Design the soft outer surface of a mecanum roller. Eight rollers make up a wheel of 60 mm diameter; each axis is 24 mm from the wheel's axis and at 45° to it, and together they should roll like one round wheel.

The tread sits on a PA6 core 28.2 mm long, 7.4 mm across at the middle and tapering straight to 5.7 mm at both ends. The roller runs between two metal tabs 29.5 mm apart, with a 0.4 mm bush flange, 5.2 mm across, at each end. It carries up to 31 N on hard, dry indoor floors, and must grip without marking them or coming loose from the core. We need 64,000 a year.

The outline comes from the wheel, not from taste. At the roller's middle the radius must be 30 − 24 = 6 mm. Towards the ends it follows the 60 mm circle as seen along the slanted axis, which an arc of about 55 mm radius matches closely.

For a perfect handover to the next roller the tread would have to be 30.3 mm long, more than the 29.5 mm between the tabs. It is 28.2 mm, the full length of the core, so a very slight bump remains. The ends are about 8.3 mm across before a 1.1 mm round, which keeps a thin edge from peeling.

TPE grips a smooth floor and can be injection moulded straight over the core, where a grade made for nylon bonds without glue. That suits 64,000 a year. The rubber is 2.3 mm thick at the middle and about 1.3 mm near the ends, before the round.

CAD program (FreeCAD, mm):

```python
"""Roller tread."""

import math
import FreeCAD as App
import Part
from FreeCAD import Vector

wheel_d = 60
rollers, roller_angle, roller_circle_r = 8, 45, 24
tread_length, tread_end_r = 28.2, 1.1
core_end_d = 5.7
core_mid_d = 7.4

slant = math.radians(roller_angle)


def tread_point(turn):
    """(radius, z) of the roller's outline that touches the floor when the wheel has turned so far from the roller's middle."""
    a, r = math.radians(turn), wheel_d / 2
    along, across = r * math.sin(a), roller_circle_r * math.tan(a) / math.tan(slant)
    z = along * math.sin(slant) + across * math.cos(slant)
    return math.hypot(r * math.cos(a) - roller_circle_r, along * math.cos(slant) - across * math.sin(slant)), z


def tread_section():
    """Half section of the tread in the XZ plane, between the core and the rounded outline."""
    half = tread_length / 2
    (mid_r, _), (end_r, end_z) = tread_point(0), tread_point(180 / rollers)

    # the outline's arc, centred on the x axis
    sagitta = mid_r - end_r
    arc_r = (end_z**2 + sagitta**2) / (2 * sagitta)
    arc_x = mid_r - arc_r

    # the end rounding, tangent to the arc and to the flat end
    round_z = half - tread_end_r
    round_x = arc_x + math.sqrt((arc_r - tread_end_r) ** 2 - round_z**2)
    lean = math.atan2(round_z, round_x - arc_x)
    touch_x, touch_z = arc_x + arc_r * math.cos(lean), arc_r * math.sin(lean)
    middle = (lean + math.pi / 2) / 2
    middle_x = round_x + tread_end_r * math.cos(middle)
    middle_z = round_z + tread_end_r * math.sin(middle)

    core_bottom = Vector(core_end_d / 2, 0, -half)
    core_middle = Vector(core_mid_d / 2, 0, 0)
    core_top = Vector(core_end_d / 2, 0, half)
    flat_top, flat_bottom = Vector(round_x, 0, half), Vector(round_x, 0, -half)
    touch_top, touch_bottom = Vector(touch_x, 0, touch_z), Vector(touch_x, 0, -touch_z)

    edges = [
        Part.LineSegment(core_bottom, core_middle).toShape(),
        Part.LineSegment(core_middle, core_top).toShape(),
        Part.LineSegment(core_top, flat_top).toShape(),
        Part.Arc(flat_top, Vector(middle_x, 0, middle_z), touch_top).toShape(),
        Part.Arc(touch_top, Vector(mid_r, 0, 0), touch_bottom).toShape(),
        Part.Arc(touch_bottom, Vector(middle_x, 0, -middle_z), flat_bottom).toShape(),
        Part.LineSegment(flat_bottom, core_bottom).toShape(),
    ]
    return Part.Face(Part.Wire(edges))


tread = tread_section().revolve(Vector(0, 0, 0), Vector(0, 0, 1), 360)

result = tread
Part.show(result)
```
